In a hand-sensing toy, an infrared lamp (940 nm) shines at the ground beside a very sensitive receiver. Stray light inside the housing would blind it, so the lamp needs a shroud from the circuit board to below the housing.

All distances are downward from the board's underside, on the lamp's axis. The lamp's back is at 2 mm; it has a flange 3.8 mm across and 1 mm thick, then a 3 mm body ending at 7.2 mm. Its two legs, 2.54 mm apart, run up to the board, whose edge passes 1.6 mm from the axis on the side away from the battery. A battery's flat side stands 2.9 mm from the axis. The housing's floor lies between 12.5 and 14 mm, with a funnelled hole of 5.4 mm. The ground is at 18.5 mm, and landings are hard. The shroud goes on by hand after soldering. One per toy, 200,000 a year.

A straight shroud needs no mould: I cut it from extruded black TPE tube, 4.8 mm outside and 3 mm inside. The black must be carbon black, as many dyed blacks let infrared through. The outside leaves 0.5 mm to the battery and 0.3 mm a side in the floor's hole.

The softness does the fastening. The tube stretches over the 3.8 mm flange, grips the lamp and closes again behind it round the legs. Pushed up against the board, it is meant to leave no gap for light to escape upward. For that I ask the board's designer for a tab on the board's edge, 5 mm wide, centred on the lamp and reaching 2.1 mm from its axis, so that 0.6 mm of the wall bears there. Without the tab the seal can't be relied on: on the straight edge only 0.1 mm bears (1.6 mm less the bore's 1.5 mm), and tube and board can vary by more.

At 17.5 mm long it reaches 3.5 mm below the floor, so the light leaves outside the housing. Its end stays 1 mm above the ground, and if a hard landing brings it down, it gives way instead of loading the lamp's solder joints.

The model, in CadQuery:

```python
"""Down tube. Its lower end is at z = 0 and its board end at z = TUBE_L; BOARD_Z and TUBE_Z are heights above the ground."""

import cadquery as cq

BOARD_Z = 18.5
TUBE_D = 4.8
TUBE_Z = 1
TUBE_BORE = 3  # the soft tube stretches over its lamp's flange and closes behind it, against the board
TUBE_L = BOARD_Z - TUBE_Z


def make_down_tube():
    return (
        cq.Workplane("XY")
        .circle(TUBE_D / 2)
        .circle(TUBE_BORE / 2)
        .extrude(TUBE_L)
    )


result = make_down_tube()
```
